The shoulder motor of a desktop robot arm stands on a turning hub, and this part joins the two. Everything above it hangs on it. Datum: hub axis on the hub's top face, z up, x across the motor.
- Hub: M2.5 threads at (±9, ±11), and Ø2 dowels at (11, -5.5) and (-11, 5.5). Its top face is a 3 mm ring that the same screws clamp, so the threads begin 3.1 mm below the datum.
- Motor: 33.5 mm wide in x, centred; output axis along y at z = 50.2; underside at z = 5.5. Each flank has M2.5 threads, 4 mm deep, at y = ±8 and z = 14.2 and 46.2.
- A wire lead rises at (0, 14). A bundle of splices, Ø6 x 10 mm, lies under the motor on the axis.
- A printed cover leaves a room of Ø53. From z = 50.5 up it reaches in over one leg, to x = 17.
- Load: 7 N m about the motor's axis.
- 100 a year, indoors.

The motor offers threads in both flanks and the hub a flat face, so a U of sheet reaches all of them with two bends. I use 1.9 mm 5052-H32, which bends at a 1.9 mm inner radius without cracking.

The moment pulls one leg up and pushes the other down: 7000 / 35.4 = 198 N. That force bends the foot about the hub screws, 8.7 mm inboard. There the foot is 31 mm wide, less two holes, and the stress is 198 x 8.7 / 15.2 = 113 MPa, against a yield of about 190. The legs need only 23 mm, so the outline steps in between. Fillets of 2.5 mm ease that corner.

A Ø16 hole makes room for the splices. A notch at both ends of the foot passes the lead, so the bracket fits either way round. One dowel gets a round hole and the other a slot, both finished on the mill.

CAD program (build123d, mm):

```python
"""Shoulder bracket."""

import math
from collections import namedtuple
from build123d import *

J2_Z = 105  # above the desk
CLEAR = {2: 2.4, 2.5: 2.9, 3: 3.4}  # clearance holes, ISO 273 medium
Servo = namedtuple("Servo", "w l d nose corner horn_d horn_h boss_d pcd screw side_x side_gap corner_x corner_gap socket_x idler_bore")
SMALL = Servo(28.5, 46.5, 34, 11.25, 3.5, 20.5, 2, 8, 16, 2, (-4, -28), 12, (8, -32), 22, -16, 12)  # Dynamixel XM430
LARGE = Servo(33.5, 58.5, 44, 13.75, 3, 26, 2.5, 10, 22, 2.5, (-4, -36), 16, (10.5, -41.5), 27, -20, 16)  # Dynamixel XM540
HUB_L = 14
HUB_HOLES = [(x, y) for x in (-9, 9) for y in (-11, 11)]
DOWELS = [(11, -5.5), (-11, 5.5)]
DOWEL_D = 2
DOWEL_SLOT, DOWEL_LINE = (2.5, 2.04), math.degrees(math.atan2(DOWELS[0][1], DOWELS[0][0]))  # the second dowel's slot points at the first
HUB_LEAD = (0, 14)
SHEET, BEND_R = 1.9, 1.9
BRACKET_LEG_W, BRACKET_FOOT_W, BRACKET_FOOT_L, BRACKET_HOLE, BRACKET_EDGE, BRACKET_NOTCH = 23, 31, 24.5, 16, 4, 6
BRACKET_ROOT, BRACKET_CORNER = 2.5, 1  # inner and outer radii of the shoulder bracket's foot
PLATE_T = 4.76
J1_Z = PLATE_T + SMALL.d + SMALL.horn_h  # height above the desk of the base motor's horn, on which the hub stands
CUT = Mode.SUBTRACT


def dowel_seats():
    """A hole that locates a metal piece on its hub, and a slot that only clocks it."""
    with BuildSketch() as seats:
        with Locations(DOWELS[0]):
            Circle(DOWEL_D / 2)
        with Locations(DOWELS[1]):
            SlotOverall(*DOWEL_SLOT, rotation=DOWEL_LINE)
    return seats.sketch


def bracket_holes(s, axis_z):
    """(y, z) of the holes in a bracket's legs."""
    return [(k * s.side_gap / 2, axis_z + x) for x in s.side_x for k in (-1, 1)]


def bracket_notches():
    """For the lead, at both ends of a bracket's foot, so that it fits either way round."""
    with BuildSketch() as notches:
        with PolarLocations(HUB_LEAD[1] + BRACKET_NOTCH / 2, 2, start_angle=90):
            SlotCenterToCenter(BRACKET_NOTCH, BRACKET_NOTCH)
    return notches.sketch


def shoulder_foot():
    """The arm's whole moment bends this foot, and most where it widens for the hub's screws: there it has fillets."""
    l, w = BRACKET_FOOT_L + 2 * BRACKET_ROOT, BRACKET_LEG_W + 2 * BRACKET_ROOT
    with BuildSketch() as foot:
        Rectangle(l, w)
        with GridLocations(l, w, 2, 2):
            Circle(BRACKET_ROOT, mode=CUT)
        RectangleRounded(BRACKET_FOOT_L, BRACKET_FOOT_W, BRACKET_CORNER)
    return foot.sketch


J2_ABOVE_HUB = J2_Z - J1_Z - HUB_L
s = LARGE
axis_z = J2_ABOVE_HUB
foot = shoulder_foot()

inner, top = s.w / 2, axis_z + s.side_x[0] + BRACKET_EDGE
with BuildPart() as bracket:
    with BuildSketch(Plane.XZ) as section:
        Polygon((-inner - SHEET, top), (-inner - SHEET, 0), (inner + SHEET, 0), (inner + SHEET, top), (inner, top), (inner, SHEET),
                (-inner, SHEET), (-inner, top), align=None)
        fillet(section.vertices().group_by(Axis.Y)[1], BEND_R)
        fillet(section.vertices().group_by(Axis.Y)[0], BEND_R + SHEET)
    extrude(amount=BRACKET_LEG_W / 2, both=True)
    fillet(bracket.edges().filter_by(Axis.X).group_by(Axis.Z)[-1], BRACKET_EDGE - 1)
    extrude(foot, amount=SHEET)
    with BuildSketch():
        Circle(BRACKET_HOLE / 2)
        with Locations(*HUB_HOLES):
            Circle(CLEAR[2.5] / 2)
        add(dowel_seats())
        add(bracket_notches())
    extrude(amount=SHEET, mode=CUT)
    with BuildSketch(Plane.YZ):
        with Locations(*bracket_holes(s, axis_z)):
            Circle(CLEAR[2.5] / 2)
    extrude(amount=s.w, both=True, mode=CUT)

result = bracket.part
```
